- 600 a year, for a small classroom robot that weighs up to 60 g with its load.
- Job: a free-running support wheel at one corner. The robot has no suspension, so this wheel must give way upward by about 0.2 mm before it takes load; the powered wheels need the weight.
- Axle: the shank of a fixed M2 screw, threaded up to its head, 7.5 mm above the paper.
- Datum: the body's Ø6 thrust pad, square to the axle. The underside of the Ø3.5 screw head is 3.2 mm outward from it, and the body's flat wall 0.2 mm inward.
- A Ø15 wheel turns on a parallel axle 16 mm away.
- Up to 0.6 N and about 185 rpm, dry, on paper, with some sideways scrub in turns.
- Pupils fit it; it must still spin with the screw fully tight.

A plain disc does this job. The axle height gives a diameter of 15 mm, which leaves 1 mm to the neighbouring wheel.

The bore is 2.4 mm on a 2 mm screw. That is loose for a bearing, but it gives the 0.2 mm of rise that keeps weight on the powered wheels. The price is wobble: between wall and screw head the wheel can lean about 5°, and from 2.7° its rim can rub on the wall. Even if all the side force of a turn pressed there, friction of about 0.3 would take under a third of the tread's grip, so the wheel still turns. Past its lead-in the bore bears over 2.3 mm, and only on the thread's crests, about an eighth of that length. Even at 0.6 N the pressure there is only 0.6 / (2 x 2.3 / 8) = 1.0 MPa, so PETG can run on the steel without a bush.

At 2.6 mm thick, the wheel has 0.6 mm of end play between pad and screw head, and a tight screw cannot clamp it. The head still overlaps the bore's edge by at least 0.35 mm when the wheel sits off centre.

It is printed flat on its inner face, so the bore stands upright and comes out round. The bore has a 0.3 mm lead-in on that face, and the tread's outer edge is rounded to 0.7 mm.

CAD program (build123d, mm):

```python
"""Idler wheel."""

from build123d import *

WHEEL_D, WHEEL_T, WHEEL_EDGE_R = 15, 2.6, 0.7
IDLER_BORE = 2.4
LEAD_IN = 0.3
UP = (Align.CENTER, Align.CENTER, Align.MIN)


def rod(d, z, at=(0, 0), mode=Mode.ADD):
    """An upright cylinder between two heights."""
    with Locations((*tuple(at)[:2], min(z))):
        Cylinder(d / 2, abs(z[1] - z[0]), align=UP, mode=mode)


def wheel_disc():
    """A plain disc that stands on its inner face."""
    with BuildPart(mode=Mode.PRIVATE) as disc:
        Cylinder(WHEEL_D / 2, WHEEL_T, align=UP)
        fillet(disc.edges().sort_by(Axis.Z)[-1], WHEEL_EDGE_R)
        chamfer(disc.edges().sort_by(Axis.Z)[0], LEAD_IN)
    return disc.part


def wheel_bore(d, mouth):
    """A bore through the wheel, with a lead-in at its inner end."""
    rod(d, (mouth, WHEEL_T), mode=Mode.SUBTRACT)
    with Locations((0, 0, mouth)):
        Cone(d / 2 + LEAD_IN, d / 2, LEAD_IN, align=UP, mode=Mode.SUBTRACT)


with BuildPart() as wheel:
    add(wheel_disc())
    wheel_bore(IDLER_BORE, 0)  # runs on the shank of an M2 screw

result = wheel.part
```
